- This part holds the fixed side of a turret's pan drive: bearing outer rings above, motor stator below.
- Heights run from the top face of the neck it hangs in, up positive.
- Neck: bore 176 mm, 27 mm long, and eight 6.6 mm holes on a 190 mm circle. Screws with an O-ring under the head pass up through them into a seal ring above this part.
- Bearings: two, 150 mm outside, from 0 to -48.
- Seal ring: 150 mm pilot with an O-ring round it, its foot at +1 and its shoulder at +8, held by four M5 screws on a 166 mm circle. A shim, 1 mm thick and ground to fit, lies between its foot and the bearings' outer rings and clamps them.
- Stator: 160 mm outside, stack from -80 to -125, with a keyway for a 4 mm pin. Windings stand 8 mm beyond each end, 154 mm across.
- A plate clamps the stator from below. Its flange lies at -141, with six M4 screws on a 168 mm circle.
- Loads: 291 N m of tilting moment, 40 N m of motor torque.
- The neck joint must keep out rain. 40 a year.

Bearings and stator must share one axis, so everything round is turned from 6061 tube, then drilled and tapped from both ends, and reamed through the wall for the stator's pin.

An 8 mm flange, 208 mm across, rests on the neck and is clamped between it and the seal ring by the eight long screws. Below it the pilot is 175.85 mm, with an O-ring groove. The screw holes lie outside that O-ring, so rain that creeps into them is stopped by the O-rings under the screws' heads. Further down the outside is 1 mm smaller, so only the upper part has to fit the neck.

The bearing bore ends at a shoulder 5 mm wide. The stator slides up into a 160.05 mm bore against a 2 mm step. Its wall is 7.4 mm thick, enough for the M4 threads in the end.

A 4 mm pin in the wall stops the stator turning: 40 N m at 80 mm is 500 N, or 40 MPa in shear. The foot ends 0.2 mm short of the clamp plate's flange, so that the plate grips the stack first.

The part in build123d (millimetres):

```python
"""Pan housing. Heights run from the floor under the turret; the neck's top face, the brief's zero, is at 349."""

import math
from collections import namedtuple
from build123d import *

EDGE = 0.5  # lead-in on turned and bored edges
MILLED_PLAY = 0.075
SLIDE = 0.025
NIP = 0.2  # a clamp meets what it holds this much before its own rim lands
GLAND_DEPTH = 1.6
GLAND_WIDTH = 2.8
LEAD_IN, LEAD_ANGLE = 2, 20  # the mouth of every bore that an O-ring enters, to ISO 3601-2
FLARE = LEAD_IN * math.tan(math.radians(LEAD_ANGLE))
NECK_TOP = 349
NECK_BORE = 176
NECK_LAND = 27
HOUSING_FLANGE_D, HOUSING_TOP = 208, 357
PAN_BEARING = (100, 150, 24)  # 7020
PAN_MOTOR = (92, 160, 45, 126, 8)  # bore, outside, stack, air gap circle, end winding
PAN_BEARING_TOP = 349
PAN_BEARING_FOOT = PAN_BEARING_TOP - 2 * PAN_BEARING[2]
PAN_STATOR_TOP, END_PLATE_TOP = 269, 208
PAN_HOUSING_FOOT = END_PLATE_TOP + NIP
STATOR_PIN = (4, 8)
STATOR_PIN_IN = 2
FLIP = Rot(180, 0, 0)
LEFT = Rot(0, 0, 180) * Rot(0, 90, 0)
UP, DOWN = (Align.CENTER, Align.CENTER, Align.MIN), (Align.CENTER, Align.CENTER, Align.MAX)
PITCH = {3: 0.5, 4: 0.7, 5: 0.8, 6: 1, 8: 1.25, 10: 1, 12: 1.75, 14: 1, 20: 1.5}
CLEARANCE = {3: 3.4, 4: 4.5, 5: 5.5, 6: 6.6, 8: 9}
DRILL_POINT = 140
Holes = namedtuple("Holes", "places kind d depth through sink", defaults=(False, None))


def ring(count, d, z=0, start=0, frame=Location()):
    """Places on a bolt circle."""
    return [frame * Rot(0, 0, start + 360 * k / count) * Pos(d / 2, 0, z) for k in range(count)]


def lifted(places, by):
    return [p * Pos(0, 0, by) for p in places]


def flipped(places):
    return [p * FLIP for p in places]


def through(places, screw, thickness, sink=None):
    """Clearance holes in a piece of that thickness whose underside lies at places."""
    return Holes(lifted(places, thickness), "drill", CLEARANCE[screw], thickness, True, sink)


def drilled(holes):
    """Diameter and full-diameter depth of the drill that makes a set of holes."""
    if holes.kind == "tap":
        return round((holes.d - PITCH[holes.d]) * 10 + 0.01) / 10, holes.depth + 2 * PITCH[holes.d]
    return (round(holes.d - 0.2, 1), holes.depth + 1) if holes.kind == "ream" else (holes.d, holes.depth)


def make_holes(*sets):
    """Cuts sets of holes in the piece being built."""
    for holes in sets:
        d, depth = drilled(holes)
        with Locations(*holes.places):
            Cylinder(holes.d / 2, holes.depth, align=DOWN, mode=Mode.SUBTRACT)
            if holes.sink:
                Cylinder(holes.sink[0] / 2, holes.sink[1], align=DOWN, mode=Mode.SUBTRACT)
            if not holes.through:
                point = d / 2 / math.tan(math.radians(DRILL_POINT / 2))
                with Locations((0, 0, -depth)):
                    Cylinder(d / 2, depth, align=UP, mode=Mode.SUBTRACT)
                    Cone(0, d / 2, point, align=DOWN, mode=Mode.SUBTRACT)


def section(*corners, blends=()):
    """Half section of a round piece through corners (r, z) or (r, z, chamfer); blends (r, z, radius) round others."""
    with BuildSketch(Plane.XZ) as half:
        with BuildLine():
            Polyline(*[c[:2] for c in corners], close=True)
        make_face()
        for r, z, size in (c for c in corners if len(c) == 3):
            chamfer(half.vertices().sort_by_distance((r, z, 0))[0], size)
        for r, z, radius in blends:
            fillet(half.vertices().sort_by_distance((r, z, 0))[0], radius)
    return half.sketch


def gland(bore, z):
    """Section of the O-ring groove in a pilot that enters that bore."""
    floor, low, high = bore / 2 - GLAND_DEPTH, z - GLAND_WIDTH / 2, z + GLAND_WIDTH / 2
    return section((floor, low), (bore / 2, low), (bore / 2, high), (floor, high))


def flared(bore, mouth, inward):
    """The two corners of an O-ring's lead-in, from the face into the bore; inward is 1 or -1 along z."""
    return [(bore / 2 + FLARE, mouth), (bore / 2, mouth + inward * LEAD_IN)]


NECK_SPOTS = flipped(ring(8, 190, NECK_TOP, 22.5))  # the screws come up from inside the base
RING_SPOTS = ring(4, 166, HOUSING_TOP)
END_SPOTS = flipped(ring(6, 168, PAN_HOUSING_FOOT))
NECK_GLAND = NECK_TOP - 8


def stator_pin(size, frame):
    """The hole for the pin that keeps a stator from turning, halfway up its stack on the side away from the leads."""
    return Holes([frame * LEFT * Pos(0, 0, size[1] / 2 - STATOR_PIN_IN + STATOR_PIN[1])], "ream", STATOR_PIN[0], STATOR_PIN[1], True)


PAN_LEADS = Rot(0, 0, 90)  # x points to the side where the leads leave
PAN_STATOR = Pos(0, 0, PAN_STATOR_TOP - PAN_MOTOR[2]) * PAN_LEADS
PAN_STATOR_PIN = stator_pin(PAN_MOTOR, PAN_STATOR * Pos(0, 0, PAN_MOTOR[2] / 2))
PAN_PIN_HOLE = Holes(lifted(PAN_STATOR_PIN.places, STATOR_PIN_IN), "ream", STATOR_PIN[0], STATOR_PIN[1] + 1, True)
PAN_HOUSING_HOLES = (through(flipped(NECK_SPOTS), 6, HOUSING_TOP - NECK_TOP), Holes(RING_SPOTS, "tap", 5, 9), Holes(END_SPOTS, "tap", 4, 9.2))


def pan_housing_section():
    bearing, stator, pilot, flange = PAN_BEARING[1] / 2, PAN_MOTOR[1] / 2 + SLIDE, NECK_BORE / 2 - MILLED_PLAY, HOUSING_FLANGE_D / 2
    shoulder, step = PAN_BEARING_FOOT - 5, NECK_TOP - NECK_LAND + 4
    return section(
        *flared(PAN_BEARING[1], HOUSING_TOP, -1)[::-1], (flange, HOUSING_TOP, EDGE), (flange, NECK_TOP, EDGE), (pilot, NECK_TOP), (pilot, step), (pilot - EDGE, step - 2),
        (pilot - EDGE, PAN_HOUSING_FOOT, EDGE), (stator, PAN_HOUSING_FOOT, EDGE), (stator, PAN_STATOR_TOP), (stator - 2, PAN_STATOR_TOP),
        (stator - 2, shoulder), (bearing - 5, shoulder), (bearing - 5, PAN_BEARING_FOOT), (bearing, PAN_BEARING_FOOT))


with BuildPart() as housing:
    revolve(pan_housing_section(), Axis.Z)
    revolve(gland(NECK_BORE, NECK_GLAND), Axis.Z, mode=Mode.SUBTRACT)
    make_holes(*PAN_HOUSING_HOLES, PAN_PIN_HOLE)

result = housing.part
```
